A grinder's coolant runs back at 25 l/min through an open gutter of 2 mm steel sheet, and this part closes either end of it watertight. Seen in section from the gutter's underside, the gutter is 58 mm wide outside, with a front wall 40 mm high, a rear wall 98 mm high and outer bend radii of 4 mm; the table's enclosure sweeps across the ends 120 mm above the same level. The coolant is water-based and carries grit, the gutter steps to and fro with the saddle, and 600 ends are required yearly.

Water at most 38 mm deep presses on it with about 0.4 kPa, so strength doesn't set the thickness. I take 2 mm DC01, the same as the gutter, so that both heat alike in the weld. It is a flat laser-cut plate without bends.

The outline repeats the gutter's outside, including the 4 mm corners. The plate covers the cut ends of the sheet, and the seam can be welded from outside. A plate set inside the gutter would have to match its inner width closely.

The top edge is the one free line. It slopes straight from the front wall's top to the rear wall's top, so the end is nowhere lower than the front wall and doesn't spill first. It also backs the taller rear wall over its full height. Its highest point stays 22 mm below the moving enclosure.

Being flat, one cut piece serves both ends. It is painted with the gutter.

The model, in OpenSCAD:

```openscad
// Gutter end, drawn at its y and z in the machine: y runs to the rear, z up.
// The gutter's underside is at z = 942, its front wall's outside at y = 545;
// x = 0 is the middle of the plate's thickness; in the machine the two ends
// have it at x = -916 and x = 916.

$fn = 96;

SHEET = 2;
SADDLE_Z = [788, 942];
GUTTER_LINE = [[545, 982], [545, SADDLE_Z[1]], [603, SADDLE_Z[1]], [603, 1040]];
BEND_R = 2 * SHEET;

function arc(centre, radius, start, end) =
    let (steps = $fn / 4)
    [for (i = [0 : steps])
        let (angle = start + (end - start) * i / steps)
        centre + radius * [cos(angle), sin(angle)]];

module outline() {
    polygon(concat(
        [GUTTER_LINE[0]],
        arc(GUTTER_LINE[1] + [BEND_R, BEND_R], BEND_R, 180, 270),
        arc(GUTTER_LINE[2] + [-BEND_R, BEND_R], BEND_R, 270, 360),
        [GUTTER_LINE[3]]
    ));
}

rotate([90, 0, 90])
    linear_extrude(height = SHEET, center = true)
        outline();
```
